So that a robot's gripper can be changed quickly, its signal cable and two air tubes unplug in the floor of the wrist, and this piece holds the three connectors there. Each has an M16 x 1 thread and a nut 19 mm across flats; they pass through a slot in the floor, 80 mm long and 28 mm wide, with an M5 thread 48 mm to either side of its middle, and on one side the wrist's wall rises 56 mm from that middle. Fitters tug at the plugs with perhaps 100 N in dusty halls, and the yearly need is 300.

Threading the connectors straight into the cast floor would mean a new casting whenever one is torn out. A small plate over the slot can be swapped with two screws, and it suits other connectors with nothing but a new cutting file.

The three holes are 16.5 mm and stand 26 mm apart. A 19 mm nut is 22 mm over its corners, so 4 mm stays between neighbours, and all three fit the slot's 28 mm width.

The plate is 108 by 40 mm, which ends 2 mm short of the wall and leaves 6 mm beyond each screw's centre. In 3.04 mm S235, a 100 N tug on the middle plug gives 100 x 96 / 4 / 36.2 = 66 MPa beside the hole. Laser cutting makes it in one step, and zinc plating protects it.

The part in build123d (millimetres):

```python
"""Bulkhead."""

import math
from build123d import *

PANEL_T = 3.04
AIR_THREAD = 16
BULKHEAD_PORTS = (-26, 0, 26)
BULKHEAD_SCREWS = [(0, -48), (0, 48)]


def top(z, x=0, y=0):
    return Plane((x, y, z), (1, 0, 0), (0, 0, 1))


def closed(bends):
    """A face from (start, middle or None, end) of each corner, with straight lines between them."""
    edges = []
    for (a, m, b), (c, _, _) in zip(bends, bends[1:] + bends[:1]):
        if m is not None:
            edges.append(Edge.make_three_point_arc(a, m, b))
        if (c - b).length > 1e-6:
            edges.append(Edge.make_line(b, c))
    face = Face(Wire(edges))
    return face if face.normal_at().Z > 0 else -face


def outline(*corners):
    """A polygon; a third number rounds that corner."""
    points, bends = [Vector(c[0], c[1]) for c in corners], []
    for k, (p, corner) in enumerate(zip(points, corners)):
        if len(corner) < 3 or not corner[2]:
            bends.append((p, None, p))
            continue
        u, v = (points[k - 1] - p).normalized(), (points[(k + 1) % len(points)] - p).normalized()
        half, r = math.acos(u.dot(v)) / 2, corner[2]
        bends.append((p + u * (r / math.tan(half)), p + (u + v).normalized() * (r / math.sin(half) - r), p + v * (r / math.tan(half))))
    return closed(bends)


def oblong(x0, x1, y0, y1, r=0):
    return outline((x0, y0, r), (x1, y0, r), (x1, y1, r), (x0, y1, r))


def disc(r, x=0, y=0):
    return Face(Wire.make_circle(r, Plane((x, y, 0))))


def pierced(face, *windows):
    return Face(face.outer_wire(), [w.outer_wire() for w in windows])


def plan(face, z0, z1, mode=Mode.ADD):
    """Extrudes a sketch in (x, y)."""
    extrude(top(z0) * face, z1 - z0, dir=(0, 0, 1), mode=mode)


def pilot(hole):
    """Diameter and depth of the drill that makes a hole."""
    if hole.kind == "tap":
        return round(hole.d - hole.pitch + 0.01, 1), hole.depth + 2 * hole.pitch
    return (hole.d, hole.depth)


def drill(holes):
    tools = []
    for hole in holes:
        (d, depth), r = pilot(hole), hole.d / 2
        mouth = [(hole.sink / 2, 0.5), (hole.sink / 2, 0), (r, r - hole.sink / 2)] if hole.sink else [(r, 0.5)]
        steps = [(r, -hole.depth)] + ([(d / 2, -hole.depth), (d / 2, -depth)] if hole.kind == "tap" else [])
        tools.append(hole.plane * Solid.revolve(Plane.XZ * outline((0, 0.5), *mouth, *steps, (0, -depth - 0.3 * d)), 360, Axis.Z))
    add(tools, mode=Mode.SUBTRACT)


def faces_at(piece, *levels):
    return [face for face in piece.faces().filter_by(Axis.Z) if any(abs(face.center().Z - z) < 0.001 for z in levels)]


def bulkhead_face():
    half = BULKHEAD_SCREWS[1][1] + 6
    return pierced(oblong(-20, 20, -half, half, 5), *(disc(AIR_THREAD / 2 + 0.25, 0, y) for y in BULKHEAD_PORTS), *(disc(2.75, *s) for s in BULKHEAD_SCREWS))


face = bulkhead_face()
thickness = PANEL_T
holes = ()
edge = 0

with BuildPart() as piece:
    plan(face, 0, thickness)
    if edge:
        chamfer([e for side in faces_at(piece, 0, thickness) for e in side.edges()], edge)
    if holes:
        drill(holes)

result = piece.part
```
